The head of a cat toy: a half-sphere that carries an eye in front and a whippy wand on top. Its centre is the datum, x to the front, z up.

From below, an ABS floor 50.5 mm across closes it, top face at z 1.7. Four pegs, 2.3 mm across and 4.2 mm high, stand on the floor on radius 19.5 at 60°, 120°, 240° and 300°.

The eye is 21 mm across and 1 mm thick, with its outer face on radius 27.4 and its axis raised 35°. Its edge is a cone of 38° to that axis. Two level 2 mm pegs at y ±5, z 13 go through to the inside.

The wand's shoulder rests at z 32.5. Its plug is 3.45 mm round and 2.5 mm over two flats, which are turned 29° from x. Barbs spring out 10.2 mm below the shoulder.

Loads: 50 N sideways at z 5, 70 N upward, 30 N on the wand. 50,000 heads a year.

Knocks and pulls come from every side, and a closed shell spreads them well. I mould it in ABS, radius 27 mm, with a 1.5 mm wall.

The wand's socket stands on top as a stub 6 mm across and continues inside the dome. It is 10 mm deep and open at its lower end, so the barbs catch on its rim with 0.2 mm to spare. It narrows to 3.4 mm there, which grips only the springy end of the plug. Two flats, 2.6 mm apart, keep the wand from turning.

Four hollow posts reach down to the floor and are cemented over its pegs. ABS on ABS takes solvent cement, so no screw shows.

The eye's seat is sunk 0.6 mm and leaves 0.9 mm of wall. Its 38° cone is 3° more than the eye's tilt, so seat and level peg holes can be drawn to the front by one slide. The peg holes are 2.1 mm.

The model, in CadQuery:

```python
"""Dome. Origin at the sphere's centre; the eye looks toward +x."""

import math
import cadquery as cq

HEADING = -32
DRAFT = 0.6
RIB = 1.1
DOME_Z, DOME_R, DOME_WALL = 83, 27, 1.5
DOME_POST_R, DOME_POST_ANGLES, PEG_D, PEG_H = 19.5, (60, 120, 240, 300), 2.4, 4.5
FLOOR_T = 1.7
EYE_D, EYE_RISE, EYE_TURN, EYE_T, EYE_PROUD = 21, 35, 3, 1, 0.4
EYE_PEG_D = 2
EYE_PEG_Y = 5
EYE_PEG_Z = 13
MAST_D, MAST_Z = 6, 115.5
MAST_BORE, MAST_FLATS, MAST_DEPTH = 3.4, 2.6, 10  # two flats key the wand
WAND_TURN = -HEADING - EYE_TURN


def polar(radius, angle):
    return radius * math.cos(math.radians(angle)), radius * math.sin(math.radians(angle))


def ball(radius):
    """A sphere centred on the origin."""
    return cq.Workplane("XY").sphere(radius).rotate((0, 0, 0), (0, 0, 1), 110)


def post(d, root, end, at=(0, 0), draft=DRAFT):
    """A drafted boss or core pin from the height root to its free end, where it is d across."""
    height = abs(end - root)
    root_r = d / 2 + height * math.tan(math.radians(draft))
    return cq.Workplane(
        obj=cq.Solid.makeCone(root_r, d / 2, height, cq.Vector(*at, root), cq.Vector(0, 0, end - root))
    )


def block(length, width, root, end, draft=DRAFT):
    """A drafted rib or pocket, length x width at its free end."""
    spread = 2 * abs(end - root) * math.tan(math.radians(draft))
    return (
        cq.Workplane("XY", origin=(0, 0, root))
        .rect(length + spread, width + spread)
        .extrude(end - root, taper=draft)
    )


def wand_socket():
    """Downward from the mouth: round, with two flats."""
    return post(MAST_BORE, 0, -MAST_DEPTH).intersect(block(2 * MAST_BORE, MAST_FLATS, 0, -MAST_DEPTH))


def eye_bevel(play):
    """The cone in which the eye sits; it opens wide enough to be drawn along x."""
    rim, slope = math.sqrt(DOME_R**2 - (EYE_D / 2) ** 2), math.tan(math.radians(EYE_RISE + 3))
    cone = cq.Solid.makeCone(
        EYE_D / 2 + play - 3 * slope,
        EYE_D / 2 + play + 4 * slope,
        7,
        cq.Vector(0, 0, rim - 3),
        cq.Vector(0, 0, 1),
    )
    return cq.Workplane(obj=cone).rotate((0, 0, 0), (0, 1, 0), 90 - EYE_RISE)


def eye_pegs(d, inward, outward):
    """Level pins that reach so far each way from the dome's inner face."""
    x = math.sqrt((DOME_R - DOME_WALL) ** 2 - EYE_PEG_Y**2 - EYE_PEG_Z**2)
    return (
        cq.Workplane("YZ", origin=(x - inward, 0, 0))
        .pushPoints([(-EYE_PEG_Y, EYE_PEG_Z), (EYE_PEG_Y, EYE_PEG_Z)])
        .circle(d / 2)
        .extrude(inward + outward)
    )


inner, top = DOME_R - DOME_WALL, MAST_Z - DOME_Z
dome = (
    cq.Workplane("XZ")
    .moveTo(inner, 0)
    .lineTo(DOME_R, 0)
    .threePointArc(polar(DOME_R, 45), (0, DOME_R))
    .lineTo(0, inner)
    .threePointArc(polar(inner, 45), (inner, 0))
    .close()
    .revolve(360, (0, 0, 0), (0, 1, 0))
    .faces("<Z")
    .edges(cq.selectors.RadiusNthSelector(-1))
    .fillet(0.4)
)

# socket for the wand
dome = dome.union(post(MAST_D - 0.1, DOME_R - 1, top)).faces(">Z").edges().fillet(0.5)
dome = dome.union(post(MAST_BORE + 2 * RIB + 0.1, DOME_R - 1, top - MAST_DEPTH))
dome = dome.cut(wand_socket().rotate((0, 0, 0), (0, 0, 1), WAND_TURN).translate((0, 0, top)))

# hollow posts are cemented on the floor's pegs
for angle in DOME_POST_ANGLES:
    at = polar(DOME_POST_R, angle)
    tube = (
        post(PEG_D + 2, DOME_R, FLOOR_T, at)
        .cut(post(PEG_D, 0, FLOOR_T + PEG_H, at))
        .cut(post(PEG_D - 0.4, FLOOR_T + PEG_H, 14, at))
    )
    dome = dome.union(tube.intersect(ball(DOME_R - DOME_WALL / 2)))

# bevelled seat of the eye, and level holes for its pegs
dome = dome.cut(eye_bevel(0.1).cut(ball(DOME_R + EYE_PROUD - EYE_T)))
dome = dome.cut(eye_pegs(EYE_PEG_D + 0.1, 3, 3))

result = dome
```
